Two of these plates, 208 mm apart, carry the spring drive inside a vacuum breaker's welded steel case. One design must suit both places.

From the main shaft's axis, in mm, forward / up:

- main shaft bush: seat 38, at 0 / 0; up to 7.7 kN
- cam shaft housing: 45 across, welded in, at 150 / 80
- latch axle: 20 across, at 70 / 125; half the trip latch's 7.7 kN
- spring anchor: 16 across, at 150 / 360; 1.4 kN
- sliding bar, 5 x 17 upright: at 208 / 150.5, to be guided
- coil plate between the two plates: 106 to 110 forward, 152 to 233 up
- wiring loom: along the back wall, across both plates, at 290 up

The case's back wall has its front face 34 forward. The pole deck's underside is 52 up and runs rearward from there. Wiring needs tying points.

Room: 221 forward to the cover, 55 down, 426 up. Shafts must run in line. Indoors; 800 a year.

Shafts that run through several plates only line up if their seats are machined together. So the plate is laser-cut from 6 mm S235 and welded into the case, and its seats are then bored in line through the whole case. The program draws the seats of 38, 20 and 16 mm finished; the laser must cut them 2 mm smaller. The cam shaft's housings are welded in before the boring, and their bores are finished in the same setting.

Its rear edge follows the case: 205 mm lie on the back wall, 8 mm on the pole deck's front edge and 74 mm under the deck. The drive's forces pass into both through these edges.

Six millimetres are enough at the holes. The latch axle presses with 3,850 / (20 x 6) = 32 MPa and the main bush with 7,700 / (38 x 6) = 34 MPa.

The front edge stands 205 mm before the shaft. Only round the sliding bar does it come forward to 218 mm, so that 7 mm of steel closes the guide slot and 3 mm stay free to the cover. The slot is 5.6 x 17.6 mm, 0.3 mm larger than the bar all round.

Both places get every hole, so there is one plate to cut and stock. Pairs of 5 mm holes take the cable ties.

The part in build123d (millimetres):

```python
"""Mechanism plate. Origin on the main shaft's axis, in the plate's left face; y points to the rear, so the brief's forward is -y, and z points up.
The places in the constants are y and z from the front of the switchgear's frame and from the floor."""

from build123d import *

SWITCH_SHAFT_D = 25
CASE_SHEET = 4
POLE_DECK_THICK = 8
CASE_Y = (24, 215, 420)
POLE_DECK_Z = 830
INNER_THICK = 6
FOOT_WIDE = 38
MAIN_SHAFT = (245, 770)
MAIN_SHAFT_D = 30
CAM_SHAFT = (95, 850)
STOP_ROLLER_R = 45
LATCH_ROLLER = (175, 775)
LATCH_AXIS = (LATCH_ROLLER[0], CAM_SHAFT[1] + STOP_ROLLER_R)
LATCH_AXLE_D = 20
HOUSING_D = 45
BLOCK_Y = (34.5, 39.5)
BLOCK_Z = (912, 920.5, 929)
SPRING_ANCHOR = (CAM_SHAFT[0], 1130)
HOOK_PIN_D = 16
TIE_HOLE, TIE_PITCH = 5, 14  # for cable ties
DRIVE_LOOM_Z = 1060
PLATE_TIE, COUNTER_TIES = (150, 1030), [(60, 1000), (60, 930)]


def less(point, origin):
    return point[0] - origin[0], point[1] - origin[1]


O = (0, 0)
CUT = Mode.SUBTRACT
THROUGH = 2500


def boss(d, start, end, along="z", at=(O,), mode=Mode.ADD):
    """Cylinders along an axis; at holds the other two coordinates of each, in the order x, y, z."""
    low = min(start, end)
    planes = [{"x": Plane((low, u, v), z_dir=(1, 0, 0)), "y": Plane((u, low, v), z_dir=(0, 1, 0)), "z": Plane((u, v, low))}[along] for u, v in at]
    add([Solid.make_cylinder(d / 2, abs(end - start), plane) for plane in planes], mode=mode)


def holes(d, at=(O,), along="z", start=-THROUGH, end=THROUGH):
    boss(d, start, end, along, at, CUT)


def tie_holes(spots, along="z"):
    """A pair for each cable tie, one above the other."""
    holes(TIE_HOLE, [(u, v + side * TIE_PITCH / 2) for u, v in spots for side in (-1, 1)], along)


def prism(sketch, start, end, along="z", mode=Mode.ADD):
    """Extrudes a sketch, whose two coordinates are the other two in the order x, y, z."""
    plane, way = {"x": (Plane.YZ.offset(start), (1, 0, 0)), "y": (Plane.XZ.offset(-start), (0, 1, 0)), "z": (Plane.XY.offset(start), (0, 0, 1))}[along]
    extrude(sketch.moved(plane.location), amount=end - start, dir=way, mode=mode)


def outline(points):
    """A closed outline; a third number rounds that corner."""
    area = sum(a[0] * b[1] - a[1] * b[0] for a, b in zip(points, [*points[1:], points[0]]))
    with BuildSketch() as sketch:
        Polygon(*[p[:2] for p in (points if area > 0 else points[::-1])], align=None)
        for x, y, radius in (p for p in points if len(p) > 2):
            fillet(sketch.vertices().sort_by_distance((x, y, 0))[0], radius)
    return sketch.sketch


def rectangles(wide, high, radius=0, at=(O,)):
    with BuildSketch() as sketch:
        with Locations(*at):
            RectangleRounded(wide, high, radius) if radius else Rectangle(wide, high)
    return sketch.sketch


BUSH_SEAT = {SWITCH_SHAFT_D: 32, MAIN_SHAFT_D: 38}


def on_main(*spots):
    return [(*less(spot, MAIN_SHAFT), *spot[2:]) for spot in spots]


BACK_WALL_Y = CASE_Y[1] - CASE_SHEET


def block_slot():
    """Guides the sliding bar."""
    middle = on_main((sum(BLOCK_Y) / 2, (BLOCK_Z[0] + BLOCK_Z[2]) / 2))
    prism(rectangles(BLOCK_Y[1] - BLOCK_Y[0] + 0.6, BLOCK_Z[2] - BLOCK_Z[0] + 0.6, at=middle), -FOOT_WIDE, FOOT_WIDE, "x", CUT)


nose, front, tail, under, low, top = CASE_Y[0] + 3, CASE_Y[0] + 16, MAIN_SHAFT[0] + 40, POLE_DECK_Z - POLE_DECK_THICK, MAIN_SHAFT[1] - 38, SPRING_ANCHOR[1] + 30
with BuildPart() as part:
    prism(outline(on_main((front, low, 10), (tail, low, 10), (tail, under), (BACK_WALL_Y, under), (BACK_WALL_Y, DRIVE_LOOM_Z - 25),
                          (BACK_WALL_Y - 40, DRIVE_LOOM_Z - 25, 10), (SPRING_ANCHOR[0] + 30, top, 10), (front, top, 10),
                          (front, BLOCK_Z[2] + 20), (nose, BLOCK_Z[2] + 8), (nose, BLOCK_Z[0] - 8), (front, BLOCK_Z[0] - 20))), 0, INNER_THICK, "x")
    block_slot()
    holes(TIE_HOLE, on_main(*[(y + side * TIE_PITCH / 2, z) for y, z in COUNTER_TIES for side in (-1, 1)]), "x")
    tie_holes(on_main(PLATE_TIE), "x")
    holes(BUSH_SEAT[MAIN_SHAFT_D], along="x")
    holes(HOUSING_D + 0.2, on_main(CAM_SHAFT), "x")
    holes(LATCH_AXLE_D, on_main(LATCH_AXIS), "x")
    holes(HOOK_PIN_D, on_main(SPRING_ANCHOR), "x")

result = part.part
```
